This is the top surface of a survey drone's left wing, from x = 120 mm off the centreline to x = 990, 200 a year. The section has 4 % camber and 13 % thickness; its leading edge runs from y = 370 to 453 behind the nose and its trailing edge stays at y = 689, and the skin meets the lower one along the chord and is bonded to ribs and stringers whose edges lie 1.05 mm under the outside. Openings are needed for two latch fittings at the root (out to x = 175, 44 mm wide, centred on y = 429 and 609), for a boom's fairing 26 mm wide about x = 314 ahead of y = 394 and behind y = 610, and for an aileron from x = 518 to 911 with its hinge at y = 640 and a nose radius of 6.4; at 3 g the wing bends with about 40 N m at x = 300, in air from 0 to 40 °C.

One smooth, light shell 870 mm long, open underneath, is a natural vacuum forming. I use ABS, formed to a wall of 0.88 mm, then routed and painted. That leaves 0.17 mm for adhesive over the ribs.

Parting along the chord leaves no undercut, so the skin lifts straight off its mould. It stops 0.09 mm short of the chord plane, its half of the glue line to the lower skin.

With some 26 mm between the skins on average, 40 N m puts about 1,500 N into this one, or 6 MPa over a 300 mm chord. Strength is ample; buckling governs, which is why it relies on the stringers.

The openings are routed square to the chord plane. Over most of the aileron the rear edge lies at about y = 636 and overhangs the aileron's nose by about 2.5 mm; near the inner end, where the aileron's nose is cut away for the linkage underneath, it steps forward. The part is drawn turned by 17°, as it lies on the forming table.

The model, in CadQuery:

```python
"""Left upper skin."""

import math
import cadquery as cq

RIM = 0.09  # each formed skin ends so far from its parting, for the adhesive
ROOT_X, HALF_SPAN = 120, 1100
WING = [  # station x, y of the leading and trailing edge, their z, thickness in % of the chord
    (ROOT_X, 370, 689, 278, 260, 13), (990, 453, 689, 273.3, 260, 13)]
WING_CAMBER = 4  # % of the chord, NACA 4413
TIP_X = WING[1][0]
WING_WALL = 0.88
SKIN_LAY, SKIN_X = 17, (ROOT_X + 0.2, TIP_X - 0.2)  # the skins are drawn as they lie on the forming table, askew; their ends
EDGE_T = 1.0  # trailing edges
LATCH_WELLS = [429, 609]  # y
WELL_WINDOW = (175, 44)  # in the upper skin: outboard end, width
AILERON_X = (518, 911)
AILERON_HINGE_Y = 640
AILERON_NOSE = 6.4
AILERON_NOTCH_X = 532
COVE_GAP = 0.8
COVE_Y = AILERON_HINGE_Y - AILERON_NOSE - COVE_GAP
BOOM_X = 314
BOOM_WINDOW, BOOM_NOTCHES = 26, (394, 610)  # the ends of its fairing notch the upper skin up to and from these y


def between(rows, at):
    """The row at a station, on straight lines between the two given rows."""
    first, last = rows
    t = (at - first[0]) / (last[0] - first[0])
    return [a + t * (b - a) for a, b in zip(first, last)]


def foil(u, side, chord, thick, camber):
    """Height of a four-digit NACA section over its chord line, u of the way back."""
    half = 5 * (0.2969 * math.sqrt(u) - 0.126 * u - 0.3516 * u ** 2 + 0.2843 * u ** 3 - 0.1036 * u ** 4)
    arch = (0.8 * u - u * u) / 0.16 if u < 0.4 else (0.2 + 0.8 * u - u * u) / 0.36
    return chord * (camber * arch + side * thick * half) / 100 + side * u * EDGE_T / 2


def wing_points(row, inset=0.0, count=10):
    """Points from the top of the trailing edge round the nose to its underside."""
    x, front, back, z_front, z_back, thick = row

    def spot(turn):
        u = (1 - math.cos(turn))
        return cq.Vector(
            x,
            front + u * (back - front),
            z_front + u * (z_back - z_front) + foil(u, math.copysign(1, turn), back - front, thick, WING_CAMBER),
        )

    points = []
    for k in range(count, -count - 1, -1):
        turn = k * math.pi / 2 / count
        along = (spot(turn + 0.01) - spot(turn - 0.01)).normalized()
        points.append(spot(turn) - cq.Vector(0, -along.z, along.y) * inset)
    return points


def skin_edge(x, inset):
    """The upper side of the section, from the trailing edge to the nose."""
    points = wing_points(between(WING, x), inset, count=16)
    nose = len(points) // 2
    pace = (points[nose + 1] - points[nose - 1]) * 0.5
    first = (points[1] * 4 - points[0] * 3 - points[2]) * 0.5
    return cq.Edge.makeSpline(points[:nose + 1], tangents=[first, pace], parameters=list(range(nose + 1)), scale=False)


def sheet_section(outside, inside):
    """The cut through a formed skin."""
    return cq.Wire.assembleEdges([
        outside,
        cq.Edge.makeLine(outside.endPoint(), inside.endPoint()),
        inside,
        cq.Edge.makeLine(inside.startPoint(), outside.startPoint()),
    ])


def rectangle(x0, x1, y0, y1):
    return [(x0, y0), (x1, y0), (x1, y1), (x0, y1)]


chord_plane = cq.Plane(
    origin=(0, WING[0][2], WING[0][4]),
    xDir=(1, 0, 0),
    normal=(0, WING[0][3] - WING[0][4], WING[0][2] - WING[0][1]),
)


def wing_skin():
    """The upper skin as it is formed, trimmed along the chord plane."""
    sections = [sheet_section(skin_edge(x, 0), skin_edge(x, WING_WALL)) for x in SKIN_X]
    sheet = cq.Solid.makeLoft(sections, True).moved(cq.Location(chord_plane).inverse)
    room = cq.Workplane("XY", origin=(0, -400, RIM)).box(HALF_SPAN, 450, 60 - RIM, centered=False)
    return cq.Workplane(obj=sheet).intersect(room)


def well_outlines():
    end, width = WELL_WINDOW
    return [rectangle(ROOT_X - 12, end, y - width / 2, y + width / 2) for y in LATCH_WELLS]


def boom_notches():
    x0, x1, (front, rear) = BOOM_X - BOOM_WINDOW / 2, BOOM_X + BOOM_WINDOW / 2, BOOM_NOTCHES
    return [rectangle(x0, x1, WING[0][1], front), rectangle(x0, x1, rear, WING[0][2] + 14)]


def aileron_outline():
    """The skins overhang the aileron's nose, but for the horn's way."""
    (x0, x1), notch, shroud, back = AILERON_X, AILERON_NOTCH_X, AILERON_HINGE_Y - 0.75 * AILERON_NOSE, WING[0][2] + 14
    return [(x0, COVE_Y + 0.1), (notch, COVE_Y + 0.1), (notch + 8, shroud), (x1, shroud), (x1, back), (x0, back)]


def skin_window(outline):
    """Square to the chord plane, with round corners."""
    return (
        cq.Workplane("XY", origin=(0, -WING[0][2], -30))
        .polyline(outline).close()
        .extrude(75)
        .edges("|Z")
        # the inward corner beside the horn's way stays sharp
        .filter(lambda e: abs(e.Center().x - (AILERON_NOTCH_X + 8)) > 0.1)
        .fillet(2)
    )


def make_left_upper_skin():
    """About the chord plane: the origin is on the centreline at the trailing edge (y = 689), y runs aft along the chord and z up; then turned by SKIN_LAY about z."""
    skin = wing_skin()
    for outline in (*well_outlines(), *boom_notches(), aileron_outline()):
        skin = skin.cut(skin_window(outline))
    return skin.rotate((0, 0, 0), (0, 0, 1), SKIN_LAY)


result = make_left_upper_skin()
```
